At the top of a pallet elevator, this part spans between two chain sheave mounts and keeps them level and apart. Its ends meet two upright steel plates, 196 mm wide and 240 mm high, whose facing sides are 3290 mm apart. Each sheave loads its mount with 37.3 kN at full lift, 195 mm inside the mast that supports it, so the part sees 7.3 kN m of bending along its whole length; three 80 x 60 mm ties from the neighbouring rack also end on its side, 1260 mm apart, with their undersides level with its own. It works indoors over two shifts, and 20 are needed a year.

The bending is constant from end to end, so a uniform section is right and there is nothing to gain from tapering. A 120 x 200 x 6 mm box stands with its 200 mm side upright. With its rounded corners its section modulus is about 193e3 mm³, so 7.3 kN m gives 38 MPa, and the middle sags 2.4 mm.

Low stress is worth its weight here, since the load comes back with every pallet and the end welds suffer fatigue first. The end plates leave 20 mm above and below the box and 38 mm on each side, enough for a fillet weld all round.

A closed box also suits the ties: they push on one side only, and its upright side gives them a broad seat to weld to. Only their lower edge misses it, as the box's 12 mm corner radius curves away there, so they are welded along the top and both sides. An I-beam would offer them a thin web between flanges.

The piece is sawn from S235 tube to 3290 mm, without holes.

The model, in build123d:

```python
"""Head beam."""

from collections import namedtuple
from build123d import *

Stock = namedtuple("Stock", "kind w h wall", defaults=(0, 0))
HEAD_BEAM = Stock("box", 120, 200, 6)
HOIST_Y = 1715
SHEAVE_GAP = 100
SHEAVE_T = 20


def section(stock):
    """The section of a stock bar, across x. An angle has its heel on the axis."""
    with BuildSketch(Plane.YZ) as sketch:
        if stock.kind == "box":
            RectangleRounded(stock.w, stock.h, 2 * stock.wall)
            RectangleRounded(stock.w - 2 * stock.wall, stock.h - 2 * stock.wall, stock.wall, mode=Mode.SUBTRACT)
        elif stock.kind == "rect":
            Rectangle(stock.w, stock.h)
        elif stock.kind == "angle":
            Rectangle(stock.w, stock.wall, align=Align.MIN)
            Rectangle(stock.wall, stock.h, align=Align.MIN)
        else:
            Circle(stock.w / 2)
            if stock.wall:
                Circle(stock.w / 2 - stock.wall, mode=Mode.SUBTRACT)
    return sketch.sketch


with BuildPart() as part:
    extrude(section(HEAD_BEAM), amount=(2 * (HOIST_Y - SHEAVE_T) - SHEAVE_GAP) / 2, both=True)

result = part.part
```
